- Ten a year, for the rear bay of an outdoor tracked sprayer: the shelf for pump, battery and electronics, 3 kg in all, shaken at up to 3 g.
- Datum: x from the robot's front face, y from its centreline.
- Frame opening: x 345 to 680, y ±155. The rails round it have inward slots, 6 wide and 6.1 deep. One side of the frame is fitted last.
- M4 points: pump at x = 404 ± 52.1, y = -30, 35, 100; battery at x = 522 and 612, y = -81 and 31; modules at y = -122, x = 525 ± 37 and 622 ± 37.
- M3 points: controller at x = 515, 590, 665, y = 50 and 140; its cover, with 2.9 mm screws, at (505.5, 40), (674.5, 40), (502, 140).
- An 8 mm hose passes at (488, 122), eight leads of up to 4 mm round (484, 72).
- Rain drips in and must not stand under pump or battery.

Since the frame closes round it, the shelf can be held by the rails' slots alone, with no screws of its own. Acrylic sheet of 5 mm fits the 6 mm slots and leaves room for thin foam against rattling. The outline is 345 x 320 mm, 5 mm into each slot. That leaves 1.1 mm a side; over 40 °C the width grows by only 320 x 0.00007 x 40 = 0.9 mm.

At 3 g the load is 88 N. Taken as a simple beam across 310 mm, M = 88 x 310/4 = 6.8 N·m. At least 200 mm of width remains beside the openings, so the stress stays under 6,800/(200 x 25/6) = 8.2 MPa.

One laser cut makes every hole: 4.5 mm for M4 and 3.6 mm for the controller. The leads get a 22 x 56 mm opening with 8 mm corners, which takes an edge grommet, and the hose an 18 mm hole. Three large openings under the battery and between the pump's fixings drain water.

The model, in FreeCAD:

```python
"""Tray."""

import FreeCAD as App
import Part
from FreeCAD import Vector

BAR = 20
HALF = BAR / 2
CLEAR = {2.5: 2.9, 3: 3.4, 4: 4.5, 5: 5.5}
STRAP = 1.5
LENGTH, WIDTH = 700, 350
BAY_X = 335
REAR_X = LENGTH - HALF
SIDE_Y = WIDTH / 2 - HALF
CROSS_L = 2 * SIDE_Y - BAR
SHELF, SHELF_IN_SLOT = 5, 5  # the sheet's thickness, and how far it reaches into each slot
CABLE_SLOT, CABLE_SLOT_SIZE, CABLE_SLOT_R, HOSE_HOLE, HOSE_HOLE_D = (484, 72), (22, 56), 8, (488, 122), 18
PUMP_X = 404
PUMP_D = 80
LINER_SQUEEZED = 1.6
PUMP_BOW = PUMP_D / 2 + LINER_SQUEEZED
PUMP_STRAPS = (-30, 35, 100)
STRAP_HOLE = 9
BATTERY_Y = -25
BATTERY_SIZE = (181, 90, 77)
BATTERY_STRAPS = (522, 612)
STRAP_PLAY = 0.5
CHARGER_AT = (525, -122)
CONVERTER_AT = (622, -122)
MODULE_EAR = 37
BOARD_AT = (590, 95)
STANDOFF_HOLE = 3.6
BOARD_HOLES = [(x, y) for x in (-75, 0, 75) for y in (-45, 45)]
COVER_SCREWS = [(-84.5, -55), (84.5, -55), (-88, 45)]
TRAY_HOLES = (
    [(PUMP_X + s * (PUMP_BOW + STRAP + STRAP_HOLE), y, CLEAR[4]) for y in PUMP_STRAPS for s in (-1, 1)]
    + [(x, BATTERY_Y + s * (BATTERY_SIZE[1] / 2 + STRAP_PLAY + STRAP + STRAP_HOLE), CLEAR[4]) for x in BATTERY_STRAPS for s in (-1, 1)]
    + [(x + s * MODULE_EAR, y, CLEAR[4]) for x, y in (CHARGER_AT, CONVERTER_AT) for s in (-1, 1)]
    + [(BOARD_AT[0] + x, BOARD_AT[1] + y, STANDOFF_HOLE) for x, y in BOARD_HOLES + COVER_SCREWS]
)
TRAY_DRAINS = [((sum(BATTERY_STRAPS) / 2, BATTERY_Y), (62, 72)), *(((PUMP_X, (a + b) / 2), (48, 37)) for a, b in zip(PUMP_STRAPS, PUMP_STRAPS[1:]))]


def rounded_rectangle(at, size, r):
    x0, x1 = at[0] - size[0] / 2, at[0] + size[0] / 2
    y0, y1 = at[1] - size[1] / 2, at[1] + size[1] / 2
    up = Vector(0, 0, 1)
    return Part.Face(Part.Wire([
        Part.makeLine(Vector(x0 + r, y0, 0), Vector(x1 - r, y0, 0)),
        Part.makeCircle(r, Vector(x1 - r, y0 + r, 0), up, 270, 360),
        Part.makeLine(Vector(x1, y0 + r, 0), Vector(x1, y1 - r, 0)),
        Part.makeCircle(r, Vector(x1 - r, y1 - r, 0), up, 0, 90),
        Part.makeLine(Vector(x1 - r, y1, 0), Vector(x0 + r, y1, 0)),
        Part.makeCircle(r, Vector(x0 + r, y1 - r, 0), up, 90, 180),
        Part.makeLine(Vector(x0, y1 - r, 0), Vector(x0, y0 + r, 0)),
        Part.makeCircle(r, Vector(x0 + r, y0 + r, 0), up, 180, 270),
    ]))


def shelf_outline(front, rear):
    size = (rear - front - BAR + 2 * SHELF_IN_SLOT, CROSS_L + 2 * SHELF_IN_SLOT)
    return rounded_rectangle(((front + rear) / 2, 0), size, 3)


tray = shelf_outline(BAY_X, REAR_X).extrude(Vector(0, 0, SHELF))
cuts = []
for x, y, d in [*TRAY_HOLES, (*HOSE_HOLE, HOSE_HOLE_D)]:
    cuts.append(Part.makeCylinder(d / 2, SHELF + 2, Vector(x, y, -1)))
for at, size in [(CABLE_SLOT, CABLE_SLOT_SIZE), *TRAY_DRAINS]:
    slot = rounded_rectangle(at, size, CABLE_SLOT_R).translated(Vector(0, 0, -1))
    cuts.append(slot.extrude(Vector(0, 0, SHELF + 2)))
tray = tray.cut(cuts)

result = tray
Part.show(result)
```
